Design the bracket that hangs a small roller under a long frame member of a rail shuttle. Measure outward from the rail's centre line and upward from the member's underside. The member, a 30 mm slot profile, lies from 45 to 75 mm out, with its M6 slot at 60 mm. The roller's M8 axle is 10 mm up, level with the lower part of the member, and its bearing stack ends 31 mm out. As the cleaner rolls off the shuttle, the roller pushes up with about 280 N at the centre line. It works outdoors. A year's need is 600.

One leg must lie under the member and the other stand beside it, so a stock angle does the job: 40 x 30 x 4 mm in 6063-T6, sawn 44 mm long, drilled in a jig and anodised. Bending a strip would add a step for no gain.

The upright's face meets the bearing stack at 31 mm. It is 4 mm thick, which leaves 10 mm to the member for the axle screw's 8 mm head. That is too tight for a key, so the roller is assembled first and the angle bolted up afterwards. The axle hole is 14 mm above the angle's underside, which puts it 10 mm above the member's.

Two M6 holes, 24 mm apart, meet the slot. The level leg bends most at the member's edge: 280 x 45 = 12.6 N m, or about 107 MPa in 44 x 4 mm. Against a yield near 170 MPa the margin is about 1.6.

The part in CadQuery (millimetres):

```python
"""Roller angle. Bolted under the rear or the front member; its upright leg carries the axle of a plain roller.

The origin is 31 mm out from the rail's centre line and 4 mm below the member's underside; +Y is outward and +Z up.
"""

import cadquery as cq

CLEAR = {3: 3.4, 4: 4.5, 5: 5.5, 6: 6.6, 8: 9}  # clearance holes
PROFILE = 30
HALF = PROFILE / 2
GAUGE = 410
RAIL_H = 50
TIE_H = 25
RAIL_TOP = TIE_H + RAIL_H
DECK = 110  # top of the frame, from the ground
FRAME_W = 500
FRAME_IN = FRAME_W / 2
ROLLER_L = 60
ROLLER_RECESS = 3
SLEEVE_BORE = 8.2
PLAIN_ROLLER_D, AXLE_COLLAR_L = 30, 4  # the roller's top lies 5 below the deck
ANGLE_L, ANGLE_W, ANGLE_H, ANGLE_T, ANGLE_BOLT = 44, 40, 30, 4, 12
ANGLE_Y, ANGLE_Z = GAUGE / 2 + ROLLER_L / 2 - ROLLER_RECESS + AXLE_COLLAR_L, DECK - PROFILE - ANGLE_T
ANGLE_AXLE, ANGLE_SLOT = RAIL_TOP + PLAIN_ROLLER_D / 2 - ANGLE_Z, FRAME_IN + HALF - ANGLE_Y

angle = (
    cq.Workplane("YZ")
    .polyline([(0, 0), (ANGLE_W, 0), (ANGLE_W, ANGLE_T), (ANGLE_T, ANGLE_T), (ANGLE_T, ANGLE_H), (0, ANGLE_H)])
    .close()
    .extrude(ANGLE_L / 2, both=True)
)
axle_hole = cq.Workplane("XZ").center(0, ANGLE_AXLE).circle(SLEEVE_BORE / 2).extrude(-ANGLE_T)
bolt_holes = (
    cq.Workplane("XY")
    .pushPoints([(-ANGLE_BOLT, ANGLE_SLOT), (ANGLE_BOLT, ANGLE_SLOT)])
    .circle(CLEAR[6] / 2)
    .extrude(ANGLE_T)
)

result = angle.cut(axle_hole).cut(bolt_holes)
```
